Strip heaters of 275 W, 64 mm wide and 240 mm tall, heat a stainless vacuum chamber 311 mm square outside, its corners rounded to 6 mm, and this part carries the heat of half a heater across the side wall and on to the roof or floor, at up to about 290 °C. From the heater's centre at mid-height, one M6 weld stud (base 7.5 mm) stands on the wall 90 mm up, and another on the roof in line with it, 65 mm from the roof's middle; a weld seam runs 30 mm from that middle. A stiffening band limits the part 40 mm to one side and the chamber's end 80 mm to the other, where, 60 mm from the centre, two of an oven's four places have a 16 mm pipe collar at mid-height and two have a like stud 60 mm up; at the two with a collar, a mounting lug that juts out past the wall leaves only 75 mm from the centre for sliding the part on; 1,600 are needed a year.

Heat must travel sideways from a narrow heater, and stainless steel does that badly: about 16 W/mK, against some 220 for aluminium 1050. A 3 mm aluminium angle therefore carries about 14 times as much along the surface as a 3 mm stainless wall. This soft grade also bends readily, so the part is laser-cut and bent once.

The angle is 108 mm wide. It ends 4 mm from the band and reaches 72 mm the other way, which passes the lugs by 3 mm. Its wing stops 45 mm from the roof's middle, 15 mm short of the seam.

The part slides on from the side. Wall studs point that way and need only 10 mm holes, which also clear their 7.5 mm bases. The roof stud stands across the movement, so the wing has an open slot, 9 mm wide.

A corner notch leaves 5 mm round the pipe collar. Notch and second stud hole are both in every piece, so one part fits all four places.

The part in FreeCAD (millimetres):

```python
"""Left spreader. The origin is in the chamber's middle, abreast of the heater's centre; the wall lies towards -y, the roof towards +z."""

import FreeCAD as App
import Part
from FreeCAD import Vector

UP = Vector(0, 0, 1)
NEAR = Vector(0, -1, 0)
BOTH = (-1, 1)
HALF = 152.5
WALL = 3
OUTER = HALF + WALL
HEATER_X = (128, 408)
SPREADER_T, SPREADER_X, WING_Y, WING_STUD = 3, (-72, 36), 45, 65  # along x from its heater; its wing on roof or floor ends at WING_Y
BRACE_STUDS = [Vector(0, s * 90, 0) for s in BOTH]
SENSOR_X = 452
SENSOR_Z = 60
EAR = 16


def fold(profile, bends, length):
    """Sheet with this profile, extruded along x and rounded at its bends, each a corner and a radius."""
    sheet = Part.Face(Part.makePolygon(profile + profile[:1])).extrude(Vector(length, 0, 0))
    for corner, radius in bends:
        middle = corner + Vector(length / 2, 0, 0)
        sheet = sheet.makeFillet(radius, [e for e in sheet.Edges if e.CenterOfMass.distanceToPoint(middle) < 0.01])
    return sheet


def pierce(sheet, places, d):
    """Holes through the sheet that lies at these places."""
    return sheet.cut([Part.makeCylinder(d / 2, 14, place - NEAR * 7, NEAR) for place in places])


mid, (x0, x1) = OUTER + SPREADER_T / 2, SPREADER_X
outside = OUTER + SPREADER_T
inner, outer = Vector(x0, -OUTER, OUTER), Vector(x0, -outside, outside)
spreader = fold(
    [
        Vector(x0, -outside, 1),
        outer,
        Vector(x0, -WING_Y, outside),
        Vector(x0, -WING_Y, OUTER),
        inner,
        Vector(x0, -OUTER, 1),
    ],
    [(outer, 2 * SPREADER_T), (inner, SPREADER_T)],
    x1 - x0,
)
spreader = pierce(
    spreader,
    [Vector(0, -mid, BRACE_STUDS[1].y), Vector(HEATER_X[1] - SENSOR_X - EAR, -mid, SENSOR_Z)],
    10,
)

# round the port pipe
port = Part.makeBox(50, SPREADER_T, 26, Vector(x0 - 25, -outside, -13))
port = port.makeFillet(5, [e for e in port.Edges if abs(e.Length - SPREADER_T) < 0.01])

# open, so that it slides on from the side
slot_end = Vector(0, -WING_STUD - 2, OUTER)
slot = Part.makeBox(9, 2 * (WING_STUD - WING_Y + 2), SPREADER_T, slot_end - Vector(4.5, 0, 0))
slot = slot.fuse(Part.makeCylinder(4.5, SPREADER_T, slot_end, UP)).removeSplitter()

result = spreader.cut([port, slot]).removeSplitter()
Part.show(result)
```
